- Frames the door opening of a bench drying cabinet and joins its panels, airtight.
- Datum: centreline, bottom edge, front face. The outside matches a door 300 mm wide.
- Door seal: foam loop, centreline 272 x 484 mm, R16, middle 258 mm up. Its free face is 8 mm ahead of the front face, and must be pressed in 3 mm; it pushes back with 178 N.
- Panels, 293 mm wide overall, from 3.5 to 504.5 mm up. The top starts 3 mm behind the face, the floor 3.5 mm; the 3 mm side walls start 23 mm behind.
- Shelf runners: pegs 4.5 wide, 4 high, 133 mm either side, undersides 75, 175, 275 and 375 mm up, lying 5 to 13 mm behind the face. They are lowered in; 20 N each.
- M3 screws, centred 101 and 407 mm up: hinges left, 22 mm apart, 16 mm back; latches right, 11 apart, 19 back. The hinge leaves are 40 mm long and reach 26 mm back; the latch bases, 22 and 29. 45 N each fitting, 110 N on a latch that closes alone.
- Foot screws, 4.2 mm: 131.5 mm either side, 18 mm back.
- 3,000 a year.

So many seats in fixed relation call for one moulding: ABS, with 3 mm walls and 0.5° of draft.

- A lip 11 mm high and 3 mm thick stands on the face. It reaches 3 mm into the foam along the middle of the strip.
- A skirt 35 mm deep laps over the panels and leaves 0.5 mm for sealant. It covers 12 mm of the side walls. Five forks a side stop each wall's edge and hold it from inside.
- The eight cradles are open at the top, so that a peg can be lowered in. They are 5.2 mm wide, and ledges tie them to the skirt.
- Screws go into brass inserts in holes 7.5 mm deep. Bosses inside leave 2 mm behind each hole, so none leaks. Flat seats, 0.5 mm proud, make up for the drafted sides.
- Small pockets thin the bosses. Open slots in the bottom skirt let the foot screws through, and need no slide.

The model, in build123d:

```python
"""Front frame. Face at z = 0, sealing lip above it, y up the cabinet from mid-height, 254 mm above the bottom edge.

The constants and pilots() count in the cabinet instead: z up from the bench, 12 mm below the bottom edge,
and y to the rear from the door's front, 32 mm ahead of the face. Only PEG_SEATS and BOSS_CORES
are already in the frame's own x and y.
"""

from math import copysign, radians, tan
from build123d import *

WIDTH = 300
HEIGHT = 520
WALL = 3
PANE = 3
DRAFT, CORNER = 0.5, 4
BOND, LEAD = 0.5, 1  # line of clear adhesive sealant, needled in along the frames' lead-ins once the panels are home
FOOT_H = 12
FOOT_HOLE = 4.5
SKIRT_SLOT = FOOT_HOLE + 2 * BOND  # for the foot screws in the frames
FOOT_X, FOOT_YS = 131.5, (50, 358)
FRAME_H, FRAME_D = HEIGHT - FOOT_H, 35
FRAME_Z = FOOT_H + FRAME_H / 2
INSIDE_X = WIDTH / 2 - WALL  # of the frames' skirts
BOX_W = 2 * (INSIDE_X - BOND)  # over the side walls
MERGE = 1  # how far a rib or boss runs into its wall
DOOR_H = 500
DOOR_T = 30
DOOR_GAP = 2
DOOR_Z = HEIGHT - DOOR_H / 2
REVEAL = 13
WINDOW_W, WINDOW_H = 280, 492  # the door's window, whose edge the foam follows
GASKET_W, GASKET_T, GASKET_R, SQUEEZE = 8, 8, 20, 3  # 30 kPa foam, drawn free; squeezed 28 to 37% as the door bows
GASKET_Y = REVEAL + PANE
FRONT_Y = DOOR_T + DOOR_GAP
LIP_H = FRONT_Y - (GASKET_Y + GASKET_T - SQUEEZE)
MOUTH_W, MOUTH_H = WINDOW_W - GASKET_W - WALL, WINDOW_H - GASKET_W - WALL  # the lip meets the gasket's middle
MOUTH_R = GASKET_R - (GASKET_W + WALL) / 2
CRADLE_D = 9  # for the runners' front pegs
LAP, FORK_X, FORK_D, FORK_PITCH, FORKS = 12, 139, 30, 110, 5  # forks hold the side walls to their bonded lap
GROOVE_PLAY = 0.3
SOCKET_X = 133
SOCKET = 9
SOCKET_HOLE = 5.2
BOX_Y0 = FRONT_Y + WALL
SIDE_Y0 = FRONT_Y + FRAME_D - LAP
LEVELS = [91 + 100 * i for i in range(4)]  # undersides
RUNNER_T = 4
PEG_SEATS = [(s * SOCKET_X, z - RUNNER_T - FRAME_Z) for z in LEVELS for s in (-1, 1)]  # in the frames
FITTING_ZS = (FRAME_Z - 153, FRAME_Z + 153)
SEAT = 0.5  # flat pad on the drafted sides
SEAT_X = WIDTH / 2 + SEAT
BOSS_W, BOSS_T = 8, 6
PILOT, PILOT_TIP, PILOT_DEPTH = 4, 3.85, 7.5  # for the inserts
HINGE_L = 40
LEAF_T = 5.5
LEAF_SCREW = 17
LEAF_PITCH = 22
HINGE_AT = (-SEAT_X - LEAF_T, DOOR_T + DOOR_GAP / 2)
BASE_W = 22
PIVOT_Y = 46
LATCH_PITCH = 11
BASE_SCREW = 5
BASE_X = (-12, 15)


def pilots(side, y, pitch):
    """Holes for inserts in one side of the cabinet, as (x, y, z) of their mouths."""
    return [(side * SEAT_X, y, z + s * pitch / 2) for z in FITTING_ZS for s in (-1, 1)]


FRAME_HINGE_SCREWS = pilots(-1, HINGE_AT[1] + LEAF_SCREW, LEAF_PITCH)
BASE_SCREWS = pilots(1, PIVOT_Y + BASE_SCREW, LATCH_PITCH)
FRAME_INSERTS = FRAME_HINGE_SCREWS + BASE_SCREWS
SEAT_D = PIVOT_Y + BASE_X[1] - FRONT_Y
BOSS_CORE = 3  # pockets that thin the front frame's bosses
BOSS_CORES = [(copysign(INSIDE_X - BOSS_CORE / 2, x), z - FRAME_Z, y - FRONT_Y - BOSS_W / 2) for x, y, z in FRAME_INSERTS]
HIGH = (Align.CENTER, Align.CENTER, Align.MAX)


def level(z):
    return Plane.XY.offset(z)


mouth = (0, DOOR_Z - FRAME_Z)
with BuildPart() as frame:
    with BuildSketch():
        RectangleRounded(WIDTH, FRAME_H, CORNER)
    extrude(amount=-FRAME_D, taper=DRAFT)
    with BuildSketch(level(-FRAME_D)):
        flare = 2 * (FRAME_D - WALL) * tan(radians(DRAFT))
        Rectangle(2 * INSIDE_X + flare, FRAME_H - 2 * WALL + flare)
    extrude(amount=FRAME_D - WALL, taper=DRAFT, mode=Mode.SUBTRACT)
    chamfer(frame.faces().sort_by(Axis.Z)[0].inner_wires()[0].edges(), LEAD)
    # Lip that presses into the door gasket
    with BuildSketch(), Locations(mouth):
        RectangleRounded(MOUTH_W + 2 * WALL, MOUTH_H + 2 * WALL, MOUTH_R + WALL)
    extrude(amount=LIP_H, taper=DRAFT)
    with BuildSketch(level(LIP_H)), Locations(mouth):
        RectangleRounded(MOUTH_W + 0.3, MOUTH_H + 0.3, MOUTH_R)
    extrude(amount=-LIP_H - WALL, taper=DRAFT, mode=Mode.SUBTRACT)
    fillet(frame.edges().group_by(Axis.Z)[-1], 0.5)
    # Cradles for the runners, on ledges from the skirt
    with BuildSketch(level(-WALL)):
        with Locations([(copysign((SOCKET_X + INSIDE_X + MERGE) / 2, x), y - WALL / 2) for x, y in PEG_SEATS]):
            Rectangle(INSIDE_X + MERGE - SOCKET_X, WALL)
        with Locations(PEG_SEATS):
            Rectangle(SOCKET, 2 * WALL)
            Rectangle(SOCKET_HOLE, 2 * WALL, align=(Align.CENTER, Align.MIN), mode=Mode.SUBTRACT)
    extrude(amount=-CRADLE_D, taper=DRAFT)
    # Forks: a stop for the side wall's edge, and a prong behind it
    for x, depth in ((INSIDE_X + MERGE, SIDE_Y0 - BOX_Y0), (BOX_W / 2 - PANE - GROOVE_PLAY, FORK_D)):
        with BuildSketch(level(-WALL)), GridLocations(FORK_X + x, FORK_PITCH, 2, FORKS):
            Rectangle(x - FORK_X, WALL)
        extrude(amount=-depth, taper=DRAFT)
    chamfer(frame.edges(Select.LAST).group_by(Axis.Z)[0].filter_by(Axis.Y), LEAD)
    # Blind screw bosses and seats
    for screws, length in ((FRAME_HINGE_SCREWS, HINGE_L), (BASE_SCREWS, BASE_W)):
        side, y = copysign(1, screws[0][0]), screws[0][1]
        with BuildSketch(level(-WALL)):
            with Locations([(side * (INSIDE_X + (MERGE - BOSS_T) / 2), z - FRAME_Z) for _, _, z in screws]):
                Rectangle(BOSS_T + MERGE, BOSS_W)
        extrude(amount=BOX_Y0 - y - BOSS_W / 2, taper=DRAFT)
        with Locations([(side * (SEAT_X - WALL / 2), z - FRAME_Z) for z in FITTING_ZS]):
            Box(WALL, length, SEAT_D, align=HIGH)
        with Locations([Location((x, z - FRAME_Z, FRONT_Y - y), (0, 90 * side, 0)) for x, y, z in screws]):
            Cone(PILOT_TIP / 2, PILOT / 2, PILOT_DEPTH, align=HIGH, mode=Mode.SUBTRACT)
    for x, y, depth in BOSS_CORES:
        with BuildSketch(), Locations((x, y)):
            Rectangle(BOSS_CORE, BOSS_CORE)
        extrude(amount=-depth, taper=DRAFT, mode=Mode.SUBTRACT)
    with BuildSketch(level(-FRAME_D)), Locations([(s * FOOT_X, (WALL - FRAME_H) / 2) for s in (-1, 1)]):
        Rectangle(SKIRT_SLOT, 2 * WALL)
    extrude(amount=FRONT_Y + FRAME_D - FOOT_YS[0] + SKIRT_SLOT / 2, taper=DRAFT, mode=Mode.SUBTRACT)

result = frame.part
```
